The site's cables rise through a bay at one end of a standby generator's fuel tank. Design the cover that shuts this bay and that one technician can take off from outside. Nobody can reach behind it once it is in place.

Datum: the end plane of the tank's top rails, at mid-width, level with the underside of the tank's floor. The tank's walls, floor and deck begin 8 mm inward. The floor is 3 mm thick and folds up into the side walls with an inside radius of 3 mm. The side walls' inner faces are at ±562 mm, and each has two 13.5 mm holes, 26 mm inward, at heights of 200 and 600 mm. The deck's underside is at 795 mm. The cable opening starts 70 mm inward.

Outside, the cover carries a plugged 3/4 NPT coupling at mid-width, 405 mm up, and a rating plate of 200 x 100 mm, centred 412 mm to the left and 726 mm up. It stands in the rain and travels by lorry at 1 g lengthwise. We build 400 a year.

A shallow pan does this job: one sheet of 3 mm S235, laser-cut, folded and painted. It weighs about 24 kg (1.02 m² x 3 mm x 7.85), so 1 g puts only some 60 N on each of four bolts.

The two side flanges go inside the tank's walls and the top flange under its deck. They are 55 mm deep, which leaves 15 mm before the cable opening. The bends have an inside radius of 5 mm and so end 8 mm in, just where the walls begin, and the side flanges lie flat on them once the bolts are tight. At the upper corners the flanges stop short of each other, so that the bends don't meet.

The pan needs room to slip in. At 1124 mm over its side flanges it would just fill the space between the walls, and with its top flange against the deck as well, paint and folding tolerances would make it jam. So each side flange stands 1.5 mm in from its wall, which makes 1121 mm overall, the top flange lies 1.5 mm under the deck, and the corner cut-outs follow them. The bolts then draw the thin walls onto the side flanges. The gap over the top flange stays open; rain that gets in there can run out at the foot, where the face stands 5 mm clear of the floor's edge.

Since nobody can hold a nut behind the cover, M12 weld nuts sit inside the side flanges. Their pilots centre them in 14.8 mm holes. The face has a 24 mm hole behind the coupling and four 4.3 mm rivet holes for the rating plate.

The model, in CadQuery:

```python
"""End cover."""

import cadquery as cq

TANK_HALF, TANK_H, TANK_T, DECK_T = 565, 800, 3, 5
BASIN_X = 8
BASIN_H = TANK_H - DECK_T
COVER_D = 55
SLIP = 1.5  # room for paint and folding, at each side and under the deck
COVER_BOLT_X = 26
COVER_BOLT_ZS = (200, 600)
COVER_PORT_Z = 405
PLATE_W, PLATE_H, PLATE_Y, PLATE_Z, PLATE_RIVET_IN = 200, 100, 412, 726, 10
DRAIN_HOLE = 24
WELD_PILOTS = {6: (8, 0.8), 12: (14.8, 1.4)}
RIVET_HOLE = 4.3  # for rivets of 4, with room for the coat

half, top_z, r = TANK_HALF - TANK_T - SLIP, BASIN_H - SLIP, BASIN_X - TANK_T
CORNER = (False, True, False)

# Web with the two side flanges
side_z, side_h = 7, top_z - BASIN_X - 7
sides = (
    cq.Workplane("XY", origin=(0, 0, side_z))
    .box(COVER_D, 2 * half, side_h, centered=CORNER)
    .edges("|Z and <X")
    .fillet(r + TANK_T)
    .cut(
        cq.Workplane("XY", origin=(TANK_T, 0, side_z))
        .box(COVER_D - TANK_T, 2 * (half - TANK_T), side_h, centered=CORNER)
        .edges("|Z and <X")
        .fillet(r)
    )
)

# Web with the top flange
top_w = 2 * (half - BASIN_X)
top = (
    cq.Workplane("XY")
    .box(COVER_D, top_w, top_z, centered=CORNER)
    .edges("|Y and <X and >Z")
    .fillet(r + TANK_T)
    .cut(
        cq.Workplane("XY", origin=(TANK_T, 0, 0))
        .box(COVER_D - TANK_T, top_w, top_z - TANK_T, centered=CORNER)
        .edges("|Y and <X and >Z")
        .fillet(r)
    )
)

# Holes for the cover bolts, the coupling and the plate rivets
bolt_holes = (
    cq.Workplane("XZ")
    .pushPoints([(COVER_BOLT_X, z) for z in COVER_BOLT_ZS])
    .circle(WELD_PILOTS[12][0] / 2)
    .extrude(TANK_HALF, both=True)
)
port_hole = (
    cq.Workplane("YZ")
    .center(0, COVER_PORT_Z)
    .circle(DRAIN_HOLE / 2)
    .extrude(TANK_T)
)
rivet_holes = (
    cq.Workplane("YZ")
    .center(PLATE_Y, PLATE_Z)
    .rarray(PLATE_W - 2 * PLATE_RIVET_IN, PLATE_H - 2 * PLATE_RIVET_IN, 2, 2)
    .circle(RIVET_HOLE / 2)
    .extrude(TANK_T)
)

result = sides.union(top).cut(bolt_holes).cut(port_hole).cut(rivet_holes)
```
